At the entrance end of a lifting platform, a plate on each side carries the sleeve in which the height lock's pin slides. x runs along the platform and z up from the deck.
- Sleeve: 28 mm outside, axis at x 798, z -60, welded in.
- The plate's outer face is flush with the platform's side.
- It is welded to a 25 mm square tube that ends at x 742, z -54 to -29, and to a channel that ends at x 750, z -121 to -54.
- One lock may bear everything: 1,800 N, up to 27 degrees off upright, acting 32 mm inward of the plate's middle.
- Hands work close by.
- 400 a year, in damp air.

The load sits beside the plate, so twist decides the thickness and not plain bending. 1,800 N at 32 mm makes 58 N m. On a section 92 high and 6 thick the shear stress is 3 x 58,000 / (92 x 36) = 53 MPa. At 3 mm it would be four times as much, too much for S235.

The plate is as high as tube and channel together, from z -121 to -29, and so is welded to both. The channel ends 8 mm further out than the tube, which the back edge follows with a step.

It reaches x 820, leaving 7.9 mm of steel outside the sleeve's hole. The outer corners are rounded by 22 mm for the hands. Outline and hole are laser cut in one go, and the plate is coated with the platform. The hole is 28.2 mm wide. At the sleeve's own 28 mm it would have no play, and a hole cut slightly small wouldn't take the sleeve.

CAD program (FreeCAD, mm):

```python
"""Lock plate, drawn flat: X is the platform's x, Y its height z from the deck; the plate's middle is on Z = 0."""

import FreeCAD as App
import Part
from FreeCAD import Vector

CHANNEL_H = 67
PLATFORM_END = 820
DECK_T = 4
FRAME_H = 50
FRAME_LOW = -DECK_T - FRAME_H
TAIL = 25
TAIL_END = 742
UPPER_CHANNEL_END = 750
TAIL_TOP = FRAME_LOW + TAIL
LOCK_X = 798
LOCK_Z = -60
LOCK_PLATE_T = 6
NOSE_D = 28
NOSE_HOLE = NOSE_D + 0.2  # play, so that the sleeve goes in before it is welded


def window(x0, x1, y0, y1):
    return Part.makeBox(x1 - x0, y1 - y0, LOCK_PLATE_T, Vector(x0, y0, -LOCK_PLATE_T / 2))


plate = window(TAIL_END, PLATFORM_END, FRAME_LOW - CHANNEL_H, TAIL_TOP)
corners = [
    e for e in plate.Edges
    if e.CenterOfMass.x > PLATFORM_END - 0.01 and abs(e.CenterOfMass.z) < 0.01
]
plate = plate.makeFillet(22, corners)
plate = plate.cut(window(TAIL_END, UPPER_CHANNEL_END, FRAME_LOW - CHANNEL_H, FRAME_LOW))
plate = plate.cut(Part.makeCylinder(NOSE_HOLE / 2, 2 * LOCK_PLATE_T, Vector(LOCK_X, LOCK_Z, -LOCK_PLATE_T)))

result = plate.removeSplitter()
Part.show(result)
```
